Two suction tubes of a pool cleaner join into one outlet at the hose end. The housing that joins them is made as two halves, met on the plane through both tubes; this is the left one. Datum: the tubes' upper ends, midway between them; z toward the hose.
- Tubes: 42 mm outside, 58 between axes, cemented in.
- Swivel bush: 49 outside, 13 long, its flange resting at z = 106. Two lugs at its foot, 16 wide, 3 high and 1.5 proud, lock by a quarter turn and end on the joint plane.
- Head float: 50 diameter, axis parallel to the tubes and 87 from the mid-line on the upper side; cylinder from z = -4 to 21, with 0.8° of draft that widens it to 50.7 at z = -4, then a dome.
- Bumper fork: 8 × 10 mm, entering from below 64 from the mid-line on the other side, hooking over an edge at z = 2.
- The right half must be located and cemented tight.
- 100 N hose pull, 0.3 bar suction; leaves and 8 mm pebbles pass.
- 50,000 a year, in sun and chlorine.

A bend that joins two tubes cannot be cored from its ends, but cut on its middle plane each half is an open tray that leaves a plain mould. ASA suits the sun and solvent cement.

The passage has a 3 mm wall and a 44 mm bore in the legs, and runs into the collar as an open Y. There is no vane to hold leaves. Sockets of 42.2 mm bore take 25 mm of each tube.

Inside the collar, a slot and quarter-turn grooves take the bush's lugs. They end on the joint, so both halves share the load: 100 N on 2 × 16 × 1.3 = 42 mm² is 2.4 MPa.

This half carries a tongue, 1 mm wide and 1.3 high, along its outer wall, and two 2.5 mm pegs. They set the other half and give the cement a longer path. A web with a curved saddle holds the float, and slotted ribs take the fork.

The model, in CadQuery:

```python
"""Manifold left.

The finished part has z = 0 at the sockets' mouths, so the brief's datum, the tubes' upper ends, lies at z = 25.
The constants count heights along the tubes from further down: there the tubes end at 646 and the mouths lie at 621.
X points toward the head float; this half lies at y > 0, and its tongue and pegs reach below y = 0.
"""

from math import acos, cos, radians, sin, sqrt, tan
import cadquery as cq

WALL, DRAFT, PLAY = 3, 0.6, 0.2
CEMENT = 0.1                                # the gap that solvent cement fills
TUBE_D = 42
TUBE_T = 29
TUBE_TO = 646
SOCKET_BORE = TUBE_D + 2 * CEMENT
MOUTH_S, BEND_S, LEG_R, WEB_T = 621, 680, 25, 3.2
NECK_S, TOP_S, NECK_R, BUSH_D = 727, 752, 28, 49
MANIFOLD_RIBS, ANCHOR_T, ANCHOR_TIP = (624, 636, 647, 659), -64, -73
SHOULDER_RIB, BEND_RIB, KEEL_T, STALK_T, STALK_FROM = 702, 2, -63, 5, 651
SADDLE_W, SADDLE_T = 18, 2                  # where the stalk spreads onto the head float
PEGS, PEG_D = (632, 670), 2.5
SEAM_TONGUE, SEAM_TONGUE_H = 1, 1.3
HEAD_T, HEAD_D, HEAD_FROM, HEAD_TO = 87, 50, 642, 667
BUSH_LENGTH = 13
BUSH_PLAY = 0.2
BAYONET = 1.5
BAYONET_W = 16
BAYONET_H = 3
PRONG_T = 8
PRONG_Y = 10
PRONG_DRAFT = 3


def turned(points, t=0):
    """A profile of (radius, height) revolved about Z, set off by t."""
    return (
        cq.Workplane("XZ")
        .polyline(points).close()
        .revolve(360, (0, 0, 0), (0, 1, 0))
        .translate((t, 0, 0))
    )


def block(x, y, z):
    return (
        cq.Workplane("XY")
        .box(x[1] - x[0], y[1] - y[0], z[1] - z[0], centered=False)
        .translate((x[0], y[0], z[0]))
    )


def slope(length, angle=DRAFT):
    return length * tan(radians(angle))


def rib(blank, s, thick=2.2, reach=32):
    """A flat rib that thins toward both sides, where the mould opens."""
    edge = thick / 2 - slope(reach)
    lens = (
        cq.Workplane("YZ")
        .polyline([(-reach, -edge), (0, -thick / 2), (reach, -edge), (reach, edge), (0, thick / 2), (-reach, edge)])
        .close()
        .extrude(300, both=True)
    )
    return blank.intersect(lens).translate((0, 0, s))


def u_bend(r, start):
    bend = (
        cq.Workplane("XY", origin=(0, 0, BEND_S))
        .moveTo(TUBE_T, 0).circle(r)
        .revolve(180, (0, 0, 0), (0, -1, 0))
    )
    legs = (
        cq.Workplane("XY", origin=(0, 0, start))
        .pushPoints([(TUBE_T, 0), (-TUBE_T, 0)]).circle(r)
        .extrude(BEND_S - start)
    )
    return bend.union(legs)


def bayonet_way():
    """For each lug of the bush, a slot down the collar and a groove that ends after a quarter turn"""
    r, foot, half = BUSH_D / 2 + BUSH_PLAY + BAYONET, TOP_S - BUSH_LENGTH, BAYONET_W / 2 + 0.3
    way = (
        block((-half, NECK_R), (-half, NECK_R), (foot - 0.5, foot + BAYONET_H + PLAY))
        .union(block((-half, half), (0, NECK_R), (foot - 0.5, TOP_S)))
        .intersect(turned([(0, foot - 0.6), (r - 2, foot - 0.6), (r, foot - 0.4), (r, TOP_S), (0, TOP_S)]))
    )
    return [way, way.rotate((0, 0, 0), (0, 0, 1), 180)]


def manifold_room():
    """Sockets, U-passage and the seat of the swivel. Nothing stands in the way of leaves."""
    bore, seat = SOCKET_BORE / 2, BUSH_D / 2 + BUSH_PLAY
    room = u_bend(LEG_R - WALL, TUBE_TO + 5)
    for side in (1, -1):
        room = room.union(turned([
            (0, MOUTH_S), (bore + 0.9, MOUTH_S), (bore, MOUTH_S + 1), (bore, TUBE_TO),
            (bore - 1.4, TUBE_TO + 0.1), (bore - 1.4, TUBE_TO + 2),
            (LEG_R - WALL, TUBE_TO + 5), (0, TUBE_TO + 5),
        ], side * TUBE_T))
    room = room.union(turned([
        (0, NECK_S - 20), (NECK_R - WALL - 8.5, NECK_S - 20), (seat, NECK_S + 1),
        (seat, TOP_S - 0.7), (seat + 0.7, TOP_S), (0, TOP_S),
    ]))
    for way in bayonet_way():
        room = room.union(way)
    return room


def head_hull(inset):
    """The head float's cup, which widens toward its rim."""
    r, straight = HEAD_D / 2 - inset, HEAD_TO - HEAD_FROM
    return (
        cq.Workplane("XZ")
        .moveTo(0, 0)
        .lineTo(r + slope(straight, 0.8), 0)
        .lineTo(r, straight)
        .threePointArc((r / sqrt(2), straight + r / sqrt(2)), (0, straight + r))
        .close()
        .revolve(360, (0, 0, 0), (0, 1, 0))
        .translate((HEAD_T, 0, HEAD_FROM))
    )


def stalk_blank():
    return (
        cq.Workplane("XZ")
        .moveTo(48, SHOULDER_RIB)
        .threePointArc((60, 693), (76, 689.5))
        .lineTo(76, STALK_FROM)
        .lineTo(48, STALK_FROM)
        .close()
        .extrude(SADDLE_W / 2, both=True, taper=3)
    )


def stalk():
    """The web that carries the head float, and the saddle in which the float is cemented."""
    return (
        head_hull(-SADDLE_T)
        .union(block((0, HEAD_T), (-STALK_T / 2, STALK_T / 2), (MOUTH_S, TOP_S)))
        .intersect(stalk_blank())
        .cut(head_hull(-0.05))
    )


def manifold_rib(s, proud, anchor):
    r = LEG_R + proud
    plan = cq.Workplane("XY").slot2D(2 * TUBE_T + 2 * r, 2 * r).extrude(2, both=True)
    if anchor:
        corners = [(-TUBE_T - 5, -r + 0.5), (-TUBE_T - 5, r - 0.5), (ANCHOR_TIP - 1, 10), (ANCHOR_TIP - 1, -10)]
        tip = cq.Sketch().polygon(corners + corners[:1]).vertices().fillet(5).reset()
        plan = plan.union(cq.Workplane("XY").placeSketch(tip).extrude(2, both=True))
    return rib(plan, s)


def prong_way():
    """The slot through three ribs that takes the bumper fork's prongs."""
    h, top = PRONG_T / 2 + 0.15, MANIFOLD_RIBS[2] + 3
    return (
        cq.Workplane("XZ", origin=(ANCHOR_T, 0, 0))
        .polyline([(-h, MOUTH_S - 2), (h, MOUTH_S - 2), (h, top), (-h, top)]).close()
        .extrude(PRONG_Y / 2 + PLAY, both=True, taper=PRONG_DRAFT)
    )


def manifold_shell():
    """Both halves of the manifold, before they are parted."""
    high = SHOULDER_RIB - BEND_S
    reach, crest = sqrt((TUBE_T + LEG_R) ** 2 - high ** 2), sqrt(TUBE_T ** 2 - high ** 2)
    shoulder = (
        cq.Sketch()
        .rect(2 * crest, 2 * (LEG_R + BEND_RIB))
        .push([(crest, 0), (-crest, 0)])
        .ellipse(reach - crest + BEND_RIB + 0.3, LEG_R + BEND_RIB)
        .reset()
        .clean()
    )
    keel = (
        cq.Workplane("XZ")
        .moveTo(KEEL_T, 672)
        .threePointArc((-59.5, 688), (-48, SHOULDER_RIB))
        .lineTo(-48, MANIFOLD_RIBS[-1])
        .lineTo(KEEL_T, MANIFOLD_RIBS[-1])
        .close()
        .extrude(WALL / 2, both=True)
    )
    neck = turned([
        (0, NECK_S - 22), (NECK_R - 9, NECK_S - 22), (NECK_R, NECK_S - 1.2),
        (NECK_R + 1.8, NECK_S - 0.8), (NECK_R + 1.8, NECK_S + 0.8), (NECK_R, NECK_S + 1.2),
        (NECK_R, TOP_S), (0, TOP_S),
    ])
    shell = (
        u_bend(LEG_R, MOUTH_S)
        .union(neck)
        .union(block((-8, 8), (-WEB_T, WEB_T), (MANIFOLD_RIBS[0], BEND_S + 8)))
        .union(keel)
        .union(stalk())
    )
    for s in MANIFOLD_RIBS:
        shell = shell.union(manifold_rib(s, 2.8, True))
    return (
        shell
        .union(manifold_rib(BEND_S + 0.5, BEND_RIB, False))
        .union(rib(cq.Workplane("XY").placeSketch(shoulder).extrude(2, both=True), SHOULDER_RIB))
        .cut(manifold_room())
        .cut(prong_way())
        .translate((0, 0, -MOUTH_S))
    )


def pegs():
    """Two pegs set the halves to each other"""
    peg = turned([
        (0, -1), (PEG_D / 2, -1), (PEG_D / 2, 1.4), (PEG_D / 2 - 0.3, 1.8), (0, 1.8),
    ]).rotate((0, 0, 0), (1, 0, 0), 90)
    return [peg.translate((0, 0, s - MOUTH_S)) for s in PEGS]


def seam_tongue():
    """The tongue along the middle of the outer wall"""
    half, bend, neck = SEAM_TONGUE / 2, TUBE_T + LEG_R - WALL / 2, NECK_R - WALL / 2
    low, high = MANIFOLD_RIBS[0] - BEND_S, TOP_S - BUSH_LENGTH - 3 - BEND_S
    outer, inner = bend + half, bend - half
    # the angles at which the bend's arcs meet the neck
    a, b = acos((neck + half) / outer), acos((neck - half) / inner)
    side = (
        cq.Workplane("XZ", origin=(0, 0.5, BEND_S - MOUTH_S))
        .moveTo(outer, low)
        .lineTo(outer, 0)
        .threePointArc((outer * cos(a / 2), outer * sin(a / 2)), (neck + half, outer * sin(a)))
        .lineTo(neck + half, high)
        .lineTo(neck - half, high)
        .lineTo(neck - half, inner * sin(b))
        .threePointArc((inner * cos(b / 2), inner * sin(b / 2)), (inner, 0))
        .lineTo(inner, low)
        .close()
        .extrude(SEAM_TONGUE_H + 0.5)
    )
    return [side, side.rotate((0, 0, 0), (0, 0, 1), 0).mirror("YZ")]


half = manifold_shell().intersect(block((-100, 100), (0, 60), (-10, 150)))
for piece in (*seam_tongue(), *pegs()):
    half = half.union(piece)

result = half
```
